A folded sheet cover closes the back of a robot's elbow, and the joint between the cover's bare rim and the flat plate it faces must keep out dust and oil mist, also after the cover has been off for service. The plate is 136 × 186 mm; centred on it, the rim is 132 × 182 mm outside and 1.5 mm thick, and posts stop it 2 mm short of the plate. Inside the rim stand screw heads 10 mm across, the nearest at 56 mm to either side of the centre line, and 300 joints are made a year.

A sheet edge only 1.5 mm thick presses on a narrow line and is never quite flat, so the seal has to be soft. Closed-cell foam 3 mm thick, squeezed to the 2 mm gap, gives by a third and takes up an uneven rim. It must be of nitrile or chloroprene rubber, as oil swells the common EPDM foam. Its adhesive back keeps it on the plate when the cover comes off.

It is cut in one piece as a frame, so there are no joints at the corners. The outside follows the plate, 136 × 186 mm.

The frame is 6 mm wide. The rim lands 2 mm from its outer edge and about 2.5 mm from its inner one, which allows for a cover set slightly askew. The screw heads reach 61 mm from the centre line and the frame begins at 62 mm, so it could not be much wider.

The part in build123d (millimetres):

```python
"""Rear gasket. x = 0 is the plate's centre line. y runs up from the elbow's axis, J3, which lies 169 mm below the plate's centre; J4 is the forearm's axis."""

import math
from typing import NamedTuple
from build123d import *

J4_Z = 185  # J3 up to the forearm's axis
STOCK = 3
LEAD = 0.5  # lead-in of seats and spigots
SLIP, SLOT_TRAVEL = 0.02, 1  # the play of a dowel in the piece that slips over it, and its room along a slot
BEARING_6806 = (30, 42, 7)
PITCH = {2.5: 0.45, 3: 0.5, 4: 0.7, 5: 0.8, 6: 1, 8: 1.25, 10: 1.5, 12: 1.75, 16: 2, 20: 2.5}
CLEAR = {3: 3.4, 4: 4.5, 5: 5.5, 6: 6.6, 8: 9, 10: 11, 12: 13, 16: 18, 20: 22}
DRILL_POINT = 140


def corners(a, b, centre=(0, 0)):
    return [(centre[0] + i * a, centre[1] + k * b) for i, k in ((1, 1), (-1, 1), (-1, -1), (1, -1))]


def top(z, x=0, y=0):
    """A face that looks up. Its points are (x, y)."""
    return Seat(Plane((x, y, z), (1, 0, 0), (0, 0, 1)), 1)


class Seat(NamedTuple):
    """A machined face: its plane looks out of the metal."""
    plane: Plane
    hand: int

    def spots(self, points=((0, 0),), lift=0):
        return [self.plane.location * Pos(u, v * self.hand, lift) for u, v in points]

    def place(self, lift=0):
        return self.spots(lift=lift)[0]

    def sunk(self, depth):
        return Seat(self.plane.offset(-depth), self.hand)


class Holes(NamedTuple):
    """Drilled, tapped or reamed holes, or slots for dowels. depth: of the full size; head: diameter and depth of a counterbore; way: the angle that a slot runs at."""
    face: Seat
    at: list
    kind: str
    d: float
    depth: float
    head: tuple = None
    fine: float = None
    point: float = DRILL_POINT
    way: float = 0

    @property
    def pitch(self):
        return self.fine or PITCH[self.d]

    @property
    def drill(self):
        return self.d if self.kind == "drill" else round(self.d - self.pitch + 0.01 if self.kind == "tap" else self.d - 0.2, 1)

    @property
    def drilled(self):
        return self.depth + (0 if self.kind == "drill" else 2 * self.pitch if self.kind == "tap" else 0.5)

    @property
    def tip(self):
        return self.drilled + self.drill / 2 / math.tan(math.radians(self.point / 2))

    def profile(self):
        mouth = [(self.head[0] / 2, STOCK), (self.head[0] / 2, -self.head[1]), (self.d / 2, -self.head[1])] if self.head else [(self.d / 2, STOCK)]
        pilot = [(self.drill / 2, -self.depth), (self.drill / 2, -self.drilled)] if self.kind != "drill" else []
        return [(0, STOCK), *mouth, (self.d / 2, -self.depth), *pilot, (0, -self.tip)]

    def slots(self):
        return slots(self.d, SLOT_TRAVEL, self.at, self.way) if self.kind == "slot" else []


class Bore(NamedTuple):
    """A stepped bore: (diameter, depth from the face, lead-in) from the mouth inward. A step with a lead-in is a seat, H7."""
    face: Seat
    steps: list
    at: list = ((0, 0),)
    above: float = STOCK + 2

    def profile(self):
        d, _, lead = self.steps[0]
        points, z = [(0, self.above), (d / 2 + lead, self.above)], 0
        for d, depth, lead in self.steps:
            points += [(d / 2 + lead, z), (d / 2, z - lead), (d / 2, -depth)]
            z = -depth
        return list(dict.fromkeys([*points, (0, z)]))


def turned(profile):
    """A solid of revolution about z, from its (radius, z) outline."""
    with BuildPart() as part:
        with BuildSketch(Plane.XZ):
            Polygon(*profile, align=None)
        revolve(axis=Axis.Z)
    return part.part


def machine(features):
    """Cuts holes and bores from the part that is being built."""
    for feature in features.values():
        tool = turned(feature.profile())
        add([spot * tool for spot in feature.face.spots(feature.at)], mode=Mode.SUBTRACT)
        if isinstance(feature, Holes):
            skim({k: (feature.face.sunk(feature.depth), slot, feature.depth + STOCK) for k, slot in enumerate(feature.slots())})


def skim(faces, above=12):
    """Takes the stock off the machined faces of the part that is being built."""
    for face, shape, *reach in faces.values():
        shape = shape if face.hand > 0 else -shape.mirror(Plane.XZ)
        add(prism(shape, face.plane, 0, reach[0] if reach else above), mode=Mode.SUBTRACT)


def outline(points, radius=0):
    with BuildSketch() as sketch:
        Polygon(*points, align=None)
        if radius:
            fillet(sketch.vertices(), radius)
    face = sketch.sketch.face()
    return face if face.normal_at().Z > 0 else -face


def oblong(u0, u1, v0, v1, radius=0):
    return outline([(u0, v0), (u1, v0), (u1, v1), (u0, v1)], radius)


def disc(r, at=(0, 0)):
    return Face(Wire.make_circle(r)).moved(Pos(*at))


def prism(shape, plane, start, end):
    return Solid.extrude(plane.offset(start) * shape, plane.z_dir * (end - start))


DOWEL = 6
KEEL_Z = 78
J4_TEETH, J4_BELT_TEETH, BELT_PITCH = (45, 30), 81, 3


def belt_span(teeth, n1, n2):
    """Distance between the axes of two pulleys."""
    b, gap = (teeth - (n1 + n2) / 2) * BELT_PITCH, (n1 - n2) * BELT_PITCH / math.pi
    return (b + math.sqrt(b * b - 2 * gap * gap)) / 4


J4_MOTOR_Z = J4_Z - belt_span(J4_BELT_TEETH, *J4_TEETH)
REAR_PLATE_HOLES = [(-42, 52), (42, 52), (-56, -28), (56, -28)]
REAR_PLATE_DOWELS = [(-57, 30), (57, 30)]


class Blank(NamedTuple):
    """A flat piece: outline, thickness, cut-outs, and the holes that are drilled after cutting."""
    shape: Face
    t: float
    openings: list
    drilled: dict = {}


def rounds(d, points):
    return [disc(d / 2, at) for at in points]


def slots(d, travel, points, angle=0):
    with BuildSketch() as sketch:
        SlotCenterToCenter(travel, d, rotation=angle)
    return [sketch.sketch.face().moved(Pos(*at)) for at in points]


def shifted(points, by):
    return [(u + by[0], v + by[1]) for u, v in points]


def tapped(t, points, d, fine=None):
    return Holes(top(t), points, "tap", d, t + 2 * (fine or PITCH[d]), fine=fine)


REAR_PLATE_T = 12.7
REAR_PLATE = (-68, 68, KEEL_Z - 2, J4_Z + 77)
REAR_LAND = 6
FOAM_T = 3
J4_PLATE_SLOTS, COVER_POSTS = corners(40, 20), [(x, z) for x in (-55, 55) for z in (KEEL_Z + 12, J4_Z + 64)]
REAR_WINDOWS = [(-48, -28, -22, 22), (28, 48, -22, 22), (-26, 26, 31, 69)]  # for the wrist's plugs and the earth lugs, from the J4 axis
PANEL_HOLES = corners(55, 14)
GUARD_D = 45
GUARD_SEAT = 4
J4_SERVO_WINDOW = [(-32, -33), (32, -33), (32, 33), (16, 33), (16, 39.5), (-16, 39.5), (-16, 33), (-32, 33)]  # its notch passes the plugs with their leads
REAR_PILOT = BEARING_6806[1] - 6  # as the laser leaves the bearing's seat
J4_REAR_PLATE = Blank(oblong(*REAR_PLATE, 3), REAR_PLATE_T, [outline(shifted(J4_SERVO_WINDOW, (0, J4_MOTOR_Z)), 2)] + [oblong(*window, 4).moved(Pos(0, J4_Z)) for window in REAR_WINDOWS] + rounds(REAR_PILOT, [(0, J4_Z)]), {
    "guard and bearing seats": Bore(top(REAR_PLATE_T, 0, J4_Z), [(GUARD_D + 0.1, GUARD_SEAT, LEAD), (BEARING_6806[1], GUARD_SEAT + BEARING_6806[2], LEAD), (BEARING_6806[1] - 3, REAR_PLATE_T + 0.5, 0)], above=1),
    "screw holes": Holes(top(REAR_PLATE_T, 0, J4_Z), REAR_PLATE_HOLES, "drill", CLEAR[6], REAR_PLATE_T + 0.5),
    "dowel holes": Holes(top(REAR_PLATE_T, 0, J4_Z), REAR_PLATE_DOWELS, "ream", DOWEL + SLIP, REAR_PLATE_T + 0.5),
    "motor plate threads": tapped(REAR_PLATE_T, shifted(J4_PLATE_SLOTS, (0, J4_MOTOR_Z)), 5),
    "post threads": tapped(REAR_PLATE_T, COVER_POSTS + shifted(PANEL_HOLES, (0, J4_Z)), 4)})
REAR_GASKET = Blank(J4_REAR_PLATE.shape, FOAM_T, [oblong(*[edge + way * REAR_LAND for edge, way in zip(REAR_PLATE, (1, -1, 1, -1))], 2)])
blank = REAR_GASKET

with BuildPart() as plate:
    with BuildSketch():
        add(blank.shape)
        add(blank.openings, mode=Mode.SUBTRACT)
    extrude(amount=blank.t)
    machine(blank.drilled)

result = plate.part
```
